We need a beam under the front edge of a sheet-steel chamber roof in a vending kiosk. Take the roof's underside as z 0 and the left wall's inner face as x 0.

- The left end meets that wall, a 1.5 mm steel sheet.
- Near the right end it rests on a steel post, 20 mm wide and 40 mm deep, from x 814 to 834. The post's top is at z -20.
- The roof sheet ends at x 839.
- Customers look in below the beam, so nothing may hang lower than z -25.

The roof and what stands on it weigh about 20 kg, half of it on this beam. Add 100 N for a fitter's hand, and take 200 N at mid-span. Sag should stay under 1.5 mm. Air is warm and sugary. 300 a year.

The post fixes the depth at 20 mm, so stiffness has to come from width. I lay a 40 x 20 x 2 mm box tube flat. That matches the post's 40 mm and gives the roof sheet a broad seat.

Over the 814 mm between wall and post, with a second moment of about 13,800 mm⁴:
- sag = 200 x 814³ / (48 x 210,000 x 13,800) = 0.8 mm
- stress = 200 x 814 / 4 / 1,380 = 29 MPa

Mild steel S235 is ample, and it welds to the wall, post and roof. The tube is sawn square at 839 mm, so it runs over the post and ends flush with the roof sheet. It has no holes. It is powder coated together with the welded cabinet, which protects its outside from the damp, sugary air. Powder hardly reaches the bore, though, and a plain sawn tube would stand open at the right end, 36 x 16 mm, gather sugar and rust from within. So that end has a steel plate, 35 x 15 x 2 mm, welded in all round and ground flush before the beam is welded to the wall, which covers the left end.

The model, in build123d:

```python
"""Chamber beam, drawn standing: z runs along it from the left wall's inner face, x is its depth and y its width.

The origin lies on the tube's axis, which is 10 mm below the roof's underside once the beam is laid in place.
"""

import math
from build123d import *

TUBE_W, TUBE_H, TUBE_WALL, TUBE_R = 20, 40, 2, 3
LINING_X = 25
WALL_X = 880
ROOF_GAP = 16
END_PLATE_T = 2  # closes the right end against sugar and damp


def closed(edges):
    face = Face(Wire(edges))
    return face if face.normal_at().Z > 0 else -face


def outline(corners):
    """A face through corners (x, y) or (x, y, radius)."""
    count, spots = len(corners), [Vector(c[0], c[1]) for c in corners]
    sides = [spots[(k + 1) % count] - spots[k] for k in range(count)]
    halves = [math.radians(sides[k - 1].get_angle(sides[k])) / 2 for k in range(count)]
    wanted = [(c[2] if len(c) > 2 else 0) * math.tan(h) for c, h in zip(corners, halves)]
    room = lambda side, other: max(sides[side].length - wanted[other], sides[side].length / 2)
    cuts = [min(wanted[k], room(k - 1, k - 1), room(k, (k + 1) % count)) for k in range(count)]
    edges = []
    for k, spot in enumerate(spots):
        before, after = sides[k - 1].normalized(), sides[k].normalized()
        leave, arrive = spot + after * cuts[k], spots[(k + 1) % count] - after * cuts[(k + 1) % count]
        if cuts[k] > 1e-6:
            edges.append(Edge.make_tangent_arc(spot - before * cuts[k], before, leave))
        if (arrive - leave).length > 1e-6:
            edges.append(Edge.make_line(leave, arrive))
    return closed(edges)


def panel(x0, y0, x1, y1, r=0, grow=0):
    return outline([(x0 - grow, y0 - grow, r), (x1 + grow, y0 - grow, r), (x1 + grow, y1 + grow, r), (x0 - grow, y1 + grow, r)])


def pad(w, h, r=0, x=0, y=0):
    return panel(x - w / 2, y - h / 2, x + w / 2, y + h / 2, r)


def boss(sketch, amount, plane=Plane.XY, taper=0):
    extrude(plane * sketch, amount, dir=plane.z_dir, taper=taper)


def pocket(sketches, amount, plane=Plane.XY):
    extrude([plane * s for s in (sketches if isinstance(sketches, list) else [sketches])], amount, dir=plane.z_dir, mode=Mode.SUBTRACT)


length = WALL_X - ROOF_GAP - LINING_X

with BuildPart() as tube:
    boss(pad(TUBE_W, TUBE_H, TUBE_R), length)
    # The end plate is drawn with its weld, which fills the 0.5 mm gap round it
    pocket(pad(TUBE_W - 2 * TUBE_WALL, TUBE_H - 2 * TUBE_WALL, TUBE_R - TUBE_WALL), length - END_PLATE_T)

result = tube.part
```
